A life-size test mannequin of 90.7 kg rests between tests on a floor stand, and this upright carries it from behind. Take as datum the top face of the stand's steel floor plate, on the upright's axis, where the plate has a 12 mm through hole. The flat underside of a steel support arm lies 866 mm above; it is 44 mm wide there and ends 22 mm behind the axis. The mannequin's weight acts 135 mm in front of the axis, and someone may also push it with 100 N in any direction, 1,420 mm above the datum. Its legs leave 45 mm free in front of the axis. The stand is used indoors, should not visibly lean, and one is needed a year.

The load is mostly bending. The weight gives 890 N × 0.135 m = 120 N m over the whole height, and a forward push adds 100 N × 1.42 m = 142 N m at the foot. Sideways pushes call for stiffness both ways, so I choose square tube, 32 × 32 × 3 mm. Its section modulus is about 2,900 mm³, which gives 90 N/mm² at the foot against 235 at yield.

Lean settles the size. Under the weight alone the top tilts about 0.6°; a 25 mm tube of the same wall would tilt about 1.4°.

S235 welds readily to the plate and the arm. The tube is sawn square at both ends to 866 mm and needs no machining. At 32 mm it leaves a 6 mm ledge under the arm at the sides and rear for a fillet weld. Its 26 mm bore stands over the plate's hole, which vents the tube once both ends are welded shut. Paint follows welding.

The model, in FreeCAD:

```python
"""Stand post."""

import FreeCAD as App
import Part
from FreeCAD import Vector

HIP = Vector(0, 0, 962)  # the mannequin's hip axis, from the floor under the plate; the arm's heights are from this axis
BASE_T = 12
POST = 32
POST_WALL = 3
STAND_ARM_Z = (-84, -64)
POST_L = HIP.z + STAND_ARM_Z[0] - BASE_T


def rounded_bar(side, radius):
    bar = Part.makeBox(side, side, POST_L, Vector(-side / 2, -side / 2, 0))
    return bar.makeFillet(radius, [e for e in bar.Edges if e.BoundBox.ZLength > POST_L / 2])


post = rounded_bar(POST, POST_WALL + 1).cut(rounded_bar(POST - 2 * POST_WALL, 1))

result = post
Part.show(result)
```
